On the nose of a robotic mower, each charging plate swings on a 3 mm pin, 50 mm long, and this part is the fixed half of that hinge. Taking the pin's axis and mid-length as datum, it is held against two downward boss faces 1.6 mm below the axis, by 2.9 mm screws from below at 19 mm to each side and 11.5 mm behind. The swinging plate's knuckles, 2.2 mm in outer radius, fill 10.5 to 18.5 mm on each side. Between them sits a coil of 2.5 mm outer radius, one leg of which runs 7.5 mm off centre to 7 mm behind the pin and presses down with about 4 N. Cheeks 50.9 mm apart keep the pin in. It carries no current but lives in wet grass, and 40,000 are needed a year.

The part has to hold a pin, clear the moving knuckles and give the spring's leg a seat. One strip of 0.6 mm brass does all three, and at this number a progressive die can notch, pierce, curl and part it. Brass takes the tight curl and does not rust; nickel plating keeps it from tarnishing.

The leaf is 50 mm wide and reaches 17 mm behind the pin, past the screws. Its two knuckles lie at the ends, from 18.8 to 25 mm, so 0.3 mm stays free beside the plate's. Each is curled through 270 degrees to a 3.2 mm bore, tangent to the leaf's upper face, which sets the pin's height above the bosses.

Between the knuckles the edge is cut back to 3.5 mm behind the axis. That clears the coil by 1.3 mm and leaves 3.5 mm of metal under its leg. The screw holes are 3.2 mm.

CAD program (FreeCAD, mm):

```python
"""Contact leaf."""

import FreeCAD as App
import Part
from FreeCAD import Vector

SMALL_CLEAR = 3.2
CONTACT_W = 50
CONTACT_T = 0.6
KNUCKLE_R = 1.6
KNUCKLE_CURL = 270
KNUCKLE_X = (10.5, 18.5)
KNUCKLE_GAP = 0.3
NOTCH_R = 0.5
LEAF_DEPTH = 17
LEAF_NOTCH = 3.5
LEAF_R = 3
LEAF_SCREW = (19, 11.5)


def both(*spots):
    """Each place and its mirror image."""
    return [(side * x, *rest) for x, *rest in spots for side in (1, -1)]


def bore(at, z0, z1, d):
    return Part.makeCylinder(d / 2, abs(z1 - z0), Vector(at[0], at[1], min(z0, z1)))


def round_corners(shape, corners, radius):
    """Fillet the upright edges that stand at the given corners."""
    edges = [e for e in shape.Edges
             if any(abs(e.CenterOfMass.x - x) < 1e-4 and abs(e.CenterOfMass.y - y) < 1e-4 for x, y in corners)]
    return shape.makeFillet(radius, edges)


def hinge_flap(width, depth, window, holes=()):
    """It lies along +y under the pin, which is the x axis; a tab on each side of the window is curled round the pin."""
    inner, deep = window
    outer = width / 2
    bottom, top = -KNUCKLE_R - CONTACT_T, -KNUCKLE_R

    flap = Part.makeBox(width, depth, CONTACT_T, Vector(-outer, 0, bottom))
    flap = flap.cut(Part.makeBox(2 * inner, deep + 1, CONTACT_T + 2, Vector(-inner, -1, bottom - 1)))
    flap = round_corners(flap, both((outer, depth)), LEAF_R)
    flap = round_corners(flap, both((inner, deep)), NOTCH_R)

    curls = []
    for x0, x1 in ((-outer, -inner), (inner, outer)):
        tab = Part.Face(Part.makePolygon([
            Vector(x0, 0, bottom),
            Vector(x1, 0, bottom),
            Vector(x1, 0, top),
            Vector(x0, 0, top),
            Vector(x0, 0, bottom),
        ]))
        curls.append(tab.revolve(Vector(0, 0, 0), Vector(-1, 0, 0), KNUCKLE_CURL))
    flap = flap.multiFuse(curls).removeSplitter()

    for at in holes:
        flap = flap.cut(bore(at, 0, -2 * KNUCKLE_R, SMALL_CLEAR))
    return flap


# The window between the knuckles: half its width, and how far behind the pin it ends.
window = (KNUCKLE_X[1] + KNUCKLE_GAP, LEAF_NOTCH)

result = hinge_flap(CONTACT_W, LEAF_DEPTH, window, both(LEAF_SCREW))
Part.show(result)
```
